Holding down a 390 g battery pack in a weeding robot that rides in a van is this part's whole job: at 3 g the pack pulls up with 11.5 N. The pack's top is 29 mm above the deck, it lies in a tray 52 mm wide, and the deck has an M3 thread 39 mm to each side of the pack's centre line; a 5 mm foam pad, 20 mm wide, goes between and should be squeezed by about 30%. A fan stands 46 mm from the centre line on one side and a circuit board 48 mm on the other. Build 20 a year.

A strip folded to a hat does this in one piece: 20 mm wide, laser cut from 1.52 mm 5052 sheet, with four square bends of 1.52 mm inside radius.

The top's underside is 32.5 mm above the deck. That leaves 3.5 mm for the 5 mm foam, a squeeze of 30%, so the pack stays pressed down even if its thickness varies a little. The legs are 54 mm apart inside and clear the tray by 1 mm each.

The feet end 44.8 mm from the centre line, short of the fan. Their 3.4 mm holes leave room for a screw head beside the bend.

Taking the full 11.5 N at mid-span, the top sees 11.5 x 55.5 / 4 / 7.7 mm³ = 21 MPa, far below the sheet's yield of about 190 MPa.

CAD program (FreeCAD, mm):

```python
"""Battery strap."""

import FreeCAD as App
import Part
from FreeCAD import Vector

CLEAR = {2.5: 2.9, 3: 3.4, 4: 4.5, 5: 5.5}  # clearance holes
THIN = 1.52
BATTERY = (138, 46, 26)
TRAY_FLOOR = 3
STRAP_W = 20
STRAP_INSIDE = 54
STRAP_FOOT = 17
STRAP_SCREW_Y = 39
CUSHION_GAP = 3.5
STRAP_H = TRAY_FLOOR + BATTERY[2] + CUSHION_GAP


def bore(shape, d, depth, locations):
    """Cuts a hole down from each location."""
    holes = [Part.makeCylinder(d / 2, depth, p - Vector(0, 0, depth)) for p in locations]
    return shape.cut(holes)


def bent_strip(corners, thickness, radius):
    """Section of a strip with square bends whose middle line runs through the corners."""
    points = [Vector(0, y, z) for y, z in corners]
    directions = [(q - p).normalize() for p, q in zip(points, points[1:])]
    normals = [Vector(1, 0, 0).cross(d) for d in directions]
    middle = radius + thickness / 2
    sides, starts, ends = [], [], []
    for offset in (-thickness / 2, thickness / 2):
        side = []
        last = points[0] + normals[0] * offset
        starts.append(last)
        for i in range(1, len(points) - 1):
            back, ahead = directions[i - 1] * -1, directions[i]
            center = points[i] + (back + ahead) * middle
            turns_left = normals[i - 1].dot(ahead) > 0
            r = middle - offset if turns_left else middle + offset
            p1 = center - ahead * r
            p2 = center - (back + ahead).normalize() * r
            p3 = center - back * r
            side.append(Part.LineSegment(last, p1).toShape())
            side.append(Part.Arc(p1, p2, p3).toShape())
            last = p3
        end = points[-1] + normals[-1] * offset
        side.append(Part.LineSegment(last, end).toShape())
        ends.append(end)
        sides.append(side)
    end_edge = Part.LineSegment(ends[0], ends[1]).toShape()
    start_edge = Part.LineSegment(starts[1], starts[0]).toShape()
    return Part.Face(Part.Wire(sides[0] + [end_edge] + sides[1][::-1] + [start_edge]))


half, top = (STRAP_INSIDE + THIN) / 2, STRAP_H + THIN / 2
hat = bent_strip([(-half - STRAP_FOOT, THIN / 2), (-half, THIN / 2), (-half, top), (half, top), (half, THIN / 2), (half + STRAP_FOOT, THIN / 2)], THIN, THIN)
hat.translate(Vector(-STRAP_W / 2, 0, 0))
strap = hat.extrude(Vector(STRAP_W, 0, 0))
strap = bore(strap, CLEAR[3], THIN, [Vector(0, -STRAP_SCREW_Y, THIN), Vector(0, STRAP_SCREW_Y, THIN)])

result = strap
Part.show(result)
```
